Solder spools slip on to a 13 mm pin that rises at 26 degrees toward its free end. We need something on that end that keeps a spool from being tugged or knocked off, yet lets the operator change it by hand, with no tool and nothing to take off.

The spool's bore is 16 mm or more, and it hangs with the top of the bore on the pin. A full spool weighs about 5 N, which is also the most that the latch has to resist. The pin's end is flat, with a central M3 thread 7 mm deep. Beyond it there is free space. Each machine has two pins, so 400 pieces a year.

The spool hangs on the pin's upper line, so a small step there is enough to hold it. The latch is a 13 mm cylinder, as thick as the pin, but screwed on 2.5 mm off centre with the offset upward. A spool that slides outward meets a 2.5 mm step. The operator lifts it over. Pin and latch together are 13 + 2.5 = 15.5 mm high, which a 16 mm bore still passes.

It is turned from 6061-T6 bar, 19 mm long, with the outer edge chamfered to lead the spool on. The screw hole is drilled off centre on the mill, and the piece is anodised.

The M3 cap screw's head sinks into a recess 6.2 mm wide and 4 mm deep, so nothing catches the spool. Beside the recess 6.5 − 2.5 − 3.1 = 0.9 mm of wall remains below the chamfer, so the offset can hardly grow. An M3 × 20 screw reaches 5 mm into the pin.

The part in CadQuery (millimetres):

```python
"""Spool latch."""

import cadquery as cq

CLEAR = {2: 2.4, 3: 3.4, 4: 4.5, 5: 5.5, 6: 6.6, 8: 9}  # ISO 273, medium
RECESS = {3: 6.2, 4: 7.8, 5: 9.5, 6: 11}  # counterbores for ISO 4762 heads
SPOOL_D = 13
LATCH_L = 19
LATCH_OFF = 2.5

latch = (
    cq.Workplane("XY")
    .circle(SPOOL_D / 2)
    .extrude(LATCH_L)
    .faces(">Z")
    .chamfer(0.5)
    .faces(">Z")
    .workplane(origin=(0, 0, LATCH_L))
    .pushPoints([(-LATCH_OFF, 0)])
    .cboreHole(CLEAR[3], RECESS[3], 4)
)

result = latch
```
